A lift-off motor drives a bioreactor's stirrer through this toothed piece, which carries 0.5 N m at up to 1,250 rpm and stays on the lid when that is steamed at 121 °C. Measured up from a shoulder on the shaft, a 10 mm stub ends at 21.5 mm, a 3 mm wide key lies from 1 to 15 mm with its top 6.2 mm from the axis, and a 12 mm washer, 3.5 mm thick, is screwed on the stub's end; the motor's socket comes down over the top 18 mm, to 25 mm, and takes ten parallel teeth 3 mm wide, 26 mm across their tips and clear down to 19 mm. The motor's sleeve, of 37 mm bore, surrounds it all, and we need 300 a year.

PPSU stands repeated steam and can be cut from bar, so 300 a year need no mould. The key is the hardest-pressed place: 0.5 / 0.005 = 100 N on about 13 mm², or 8 MPa, which this plastic carries.

The ten gaps have round roots of 2.1 mm radius, so a 4 mm end mill can cut them from above. The last 4 mm of the teeth taper from 26 to 23 mm and guide the socket on. The keyway lies under a gap, where 3.1 mm of plastic remains, and runs right through so that it can be broached.

Below the teeth a 31 mm collar, 7 mm high, gives depth for an M4 set screw that presses on the key. It clears the motor's sleeve by 3 mm.

The washer sits in a pocket 3.7 mm deep and bears on the shaft, which leaves the plastic 0.2 mm free. In steam it grows about 21 x 100 x 0.00004 = 0.08 mm more than the steel, so it is never squeezed.

CAD program (build123d, mm):

```python
"""Coupling."""

from math import cos, radians, sin
from build123d import *

UP = (Align.CENTER, Align.CENTER, Align.MIN)
EDGE = 0.5
PLAY = 0.1  # all round the washer, and in the keyway's width
STUB_D = 10
KEY_W = 3
KEYWAY_TOP = 6.4
COUPLING_D = 31
COUPLING_COLLAR = 7
COUPLING_H = 25
TEETH, TOOTH_TIP_D, TOOTH_ROOT_D, TOOTH_ROOT_R = 10, 26, 19, 2.1
TOOTH_END_D, TOOTH_LEAD, NOSE_D, NOSE_H = 23, 4, 15, 1.5
WASHER_D = 12
WASHER_T = 3.5
COUPLING_FLOAT = 0.2  # the washer bears on the shaft, and leaves the plastic room to grow in steam
GRUB = (4, 0.7)


def polar(radius, angle, z=0):
    return radius * cos(radians(angle)), radius * sin(radians(angle)), z


def radial(angle, z=0, radius=0):
    """A place whose z points away from the axis."""
    return Plane(polar(radius, angle, z), x_dir=polar(1, angle + 90), z_dir=polar(1, angle)).location


def section(*points):
    """The half section through (radius, height) points."""
    with BuildSketch(Plane.XZ) as half:
        Polygon(*points, align=None)
    return half.sketch


def rims(builder, diameter):
    """The circular edges of that diameter, lowest first."""
    return sorted((e for e in builder.edges().filter_by(GeomType.CIRCLE) if abs(2 * e.radius - diameter) < 1e-6), key=lambda e: e.arc_center.Z)


def tooth_gap():
    """The gap on +x, between two teeth with parallel flanks."""
    half = 180 / TEETH
    touch = Vector(TOOTH_ROOT_D / 2 + TOOTH_ROOT_R, 0) + Vector(polar(TOOTH_ROOT_R, 90 + half))
    out = touch + Vector(polar(COUPLING_D / 4, half))
    with BuildSketch() as gap:
        with BuildLine():
            ThreePointArc(touch, (TOOTH_ROOT_D / 2, 0), (touch.X, -touch.Y))
            Polyline(touch, out, (out.X, -out.Y), (touch.X, -touch.Y))
        make_face()
    return gap.sketch


tip, end = TOOTH_TIP_D / 2, COUPLING_H - NOSE_H
with BuildPart() as coupling:
    revolve(section((0, 0), (COUPLING_D / 2, 0), (COUPLING_D / 2, COUPLING_COLLAR), (tip, COUPLING_COLLAR), (tip, end - TOOTH_LEAD), (TOOTH_END_D / 2, end),
                    (NOSE_D / 2 + NOSE_H, end), (NOSE_D / 2, COUPLING_H), (0, COUPLING_H)), Axis.Z)
    chamfer(rims(coupling, COUPLING_D), EDGE)
    with Locations((0, 0, COUPLING_H)):
        CounterBoreHole(STUB_D / 2, WASHER_D / 2 + PLAY, WASHER_T + COUPLING_FLOAT)
    Box(KEYWAY_TOP, KEY_W + PLAY, COUPLING_H, align=(Align.MIN, Align.CENTER, Align.MIN), mode=Mode.SUBTRACT)
    with BuildSketch(Plane.XY.offset(COUPLING_COLLAR)):
        with PolarLocations(0, TEETH):
            add(tooth_gap())
    extrude(amount=COUPLING_H, mode=Mode.SUBTRACT)
    with Locations(radial(0, COUPLING_COLLAR / 2)):
        Cylinder(GRUB[0] / 2, COUPLING_D, align=UP, mode=Mode.SUBTRACT)

result = coupling.part
```
